- Holds the acoustic receiver that hears a pinger on an underwater vehicle. It hangs under a drone's winch, about 150 mm below the surface when afloat.
- It sits between two upright plates, 3 mm thick, with inner faces 110 mm apart. Each has two 3.4 mm holes, 52 mm apart on a level line, for 2.9 x 9.5 mm tapping screws. Datum: the middle between all four.
- The plates are about 90 mm long here. The winch drum turns 41 mm above the datum.
- Four hydrophones hang below, 52 mm apart lengthwise and 76 mm across. Their stems are 8 mm and reach 5 mm up from the seat.
- A processor of 60 x 44 x 12 mm goes inside, and must be put in from above.
- A flat 2 mm lid with a cable gland, 22 mm high, closes it.
- Ten a year.

At 150 mm depth the water presses with only 1.5 kPa, so leaks matter more than strength. For ten a year I sinter the box in PA12 and seal its pores with paint.

It is a tray of 80 x 110 x 32 mm with 2 mm walls and 8 mm corners, open at the top. Its width fills the space between the plates. The floor lies 22 mm below the datum and the rim 10 mm above, which leaves room under the drum for lid and gland.

The screws must not let water in. Each enters a boss 8 mm across and 13 mm long, drilled only 10 mm deep, so its end stays closed. The bosses end 20 mm to the side of the processor, so it can go straight in from above.

The floor has four 8.4 mm holes for the hydrophones' stems, with room for adhesive round them. They lie outside the processor's outline, so it can rest flat on the floor between them.

CAD program (CadQuery, mm):

```python
"""Receiver housing. Origin: the middle of the floor's underside, 22 mm below the datum; x runs lengthwise, z up.

RECEIVER_Z and RECEIVER_SCREW_Z are heights of that underside and of the screws on the whole drone; only their difference counts here.
"""

import cadquery as cq

PILOT = 2.3  # for 2.9 tapping screws
WALL = 2
RECEIVER_Z = 196
RECEIVER_BOX = (80, 110, 32)
RECEIVER_SCREW_X = 26
RECEIVER_SCREW_Z = 218
HYDROPHONES = (52, 76)

length, width, height = RECEIVER_BOX

screws = cq.Workplane(
    "XZ", origin=(0, width / 2, RECEIVER_SCREW_Z - RECEIVER_Z)
).rarray(2 * RECEIVER_SCREW_X, 1, 2, 1)
bosses = screws.circle(8 / 2).extrude(13).mirror("XZ", union=True)
pilots = screws.circle(PILOT / 2).extrude(10).mirror("XZ", union=True)

result = (
    cq.Workplane("XY")
    .box(length, width, height, centered=(True, True, False))
    .edges("|Z")
    .fillet(8)
    .faces(">Z")
    .shell(-WALL)
    .union(bosses)
    .cut(pilots)
    .faces("<Z")
    .workplane(origin=(0, 0, 0))
    .rarray(*HYDROPHONES, 2, 2)
    .hole(8.4, WALL)
)
```
